A bought polypropylene wheel has to run on a keyed steel axle. This hub joins the two. Datum: the inner face of the wheel's boss, plus outward, in mm.

- Wheel: boss 27 across and 28 wide, plain bore 18.
- Axle: 15 mm shoulder at -1.5, its edge chamfered 0.3; seat 11.97 across, ending at +27.5.
- Key: 4 x 4 x 10 with round ends and 0.2 chamfers, centred at +6; its top lies 7.5 from the axis.
- Outer end: a 20 mm washer, drawn up by an M6 bolt with 4 kN, must clamp the hub and not the axle.
- Torque: 2 N m peak, both ways. Radial load: 255 N.
- The wheel must not creep along or round the hub.
- Quantity: 400 a year.

Polypropylene can't carry a key or 4 kN of clamping, so a metal sleeve takes both. Aluminium 6061-T6 turns and broaches easily and is strong enough at its smallest face. Where the bore's chamfer and the keyway meet the axle's shoulder, 35 mm² remain: 4,000 / 35 = 114 MPa.

The sleeve is 18.08 mm before knurling, for a press fit in the 18 mm bore. At 2 N m the knurl passes on 222 N over 28 mm of length, which is gentle on the plastic. A 24 x 1.5 mm flange fills the gap to the axle's shoulder and stops the wheel inward; the washer stops it outward.

The sleeve ends at +28, 0.5 mm beyond the axle, so the washer clamps the hub. The 12 mm bore has a keyway 4 mm wide and 1.8 mm deep, broached right through. About 1 mm of wall is left at its corners. The key's flank sees 333 N / 7.8 mm² = 43 MPa.

The model, in CadQuery:

```python
"""Wheel hub. Knurled, and pressed into the wheel from its inner side.

z runs outward from the gearhead's face; the brief's datum, the inner face of the wheel's boss, lies at z = 35.5.
"""

import cadquery as cq

WHEEL_W = 28
TRACK = 293
MOTOR_Y = 97
LEAD_IN = 0.5
SHOULDER_EDGE = 0.3  # where the hub bears on the axle: 35 mm2 for the wheel bolt's 4 kN
HUB_FLANGE_D, HUB_FLANGE_T, HUB_D, HUB_BORE = 24, 1.5, 18, 12
HUB_PRESS = 0.08  # before knurling
WHEEL_MID = TRACK / 2 - MOTOR_Y
HUB_START, HUB_END = WHEEL_MID - WHEEL_W / 2 - HUB_FLANGE_T, WHEEL_MID + WHEEL_W / 2
KEY_B = 4
KEY_HUB = 1.8

hub = (
    cq.Workplane("XY", origin=(0, 0, HUB_START))
    .circle(HUB_FLANGE_D / 2)
    .extrude(HUB_FLANGE_T)
    .faces(">Z")
    .workplane()
    .circle((HUB_D + HUB_PRESS) / 2)
    .extrude(HUB_END - HUB_START - HUB_FLANGE_T)
    .faces(">Z")
    .edges()
    .chamfer(LEAD_IN)
    .faces(">Z")
    .workplane()
    .hole(HUB_BORE)
    .faces("<Z")
    .edges(cq.selectors.RadiusNthSelector(0))
    .chamfer(SHOULDER_EDGE)
)
keyway = cq.Workplane("XY").box(HUB_BORE / 2 + KEY_HUB, KEY_B, HUB_END, centered=(False, True, False))

result = hub.cut(keyway)
```
